A removable plate with four mains sockets closes a wiring bay behind a cabinet's back wall, and this piece keeps liquid that runs down the wall from getting in behind the plate. From the plate's centre, its flat feet lie 37.5 to 50.5 mm above and below over a length of 634 mm, each end closes with the 1.2 mm edge of an upright sheet 317.4 mm out, and eight M4 screws pass at x = ±94 and ±281, y = ±44.5. The opening in the wall reaches 240 mm to the left, 226 mm to the right and 31.5 mm up and down; the fitted plate stands 1 mm off the wall. Water and 70% ethanol reach it at 5 to 40 °C, the plate comes off for service, and the yearly need is 600.

A thin sheet-metal plate pulls down unevenly, so the seal must be soft. Closed-cell silicone sponge stands water and ethanol. At 1.5 mm thick it is squeezed by a third to fill the 1 mm gap. It is die cut as one frame with adhesive on one side, so it stays on the wall when the plate comes off.

The outside is 638 x 101 mm and the opening 624 x 72 mm, which clears the hole in the wall all round. Above and below, 6.2 mm of unbroken sponge runs inside the 4.5 mm screw holes, so a leak along a screw cannot cross to the opening in front of the wall. It can still follow the screw through the wall. The upper four screws come out behind it 13 mm above the opening's edge, and from there drops can run down into the wiring bay, which this gasket does not prevent. Before the plate is fitted, those four screws must get rubber-faced sealing washers under their heads, 10 mm across and 1 mm thick. The end strips are 7 mm wide. The plate's thin end edges press into them 5.4 mm from the inner side.

CAD program (OpenSCAD, mm):

```openscad
// Plate gasket. Keeps what runs down the rear wall out of the wiring bay

$fn = 96;

CLEAR_M4 = 4.5;
GASKET = 1.5;
PLATE_L = 636;
PLATE_H = 75;
PLATE_FOOT = 13;
PLATE_SCREWS = [for (x = [-281, -94, 94, 281], y = [-44.5, 44.5]) [x, y]];

module rounded_rectangle(length, height, r) {
    offset(r = r)
        square([length - 2 * r, height - 2 * r], center = true);
}

linear_extrude(height = GASKET)
    difference() {
        rounded_rectangle(PLATE_L + 2, PLATE_H + 2 * PLATE_FOOT, 1);
        rounded_rectangle(PLATE_L - 12, PLATE_H - 3, 2);
        for (p = PLATE_SCREWS)
            translate(p)
                circle(d = CLEAR_M4);
    }
```
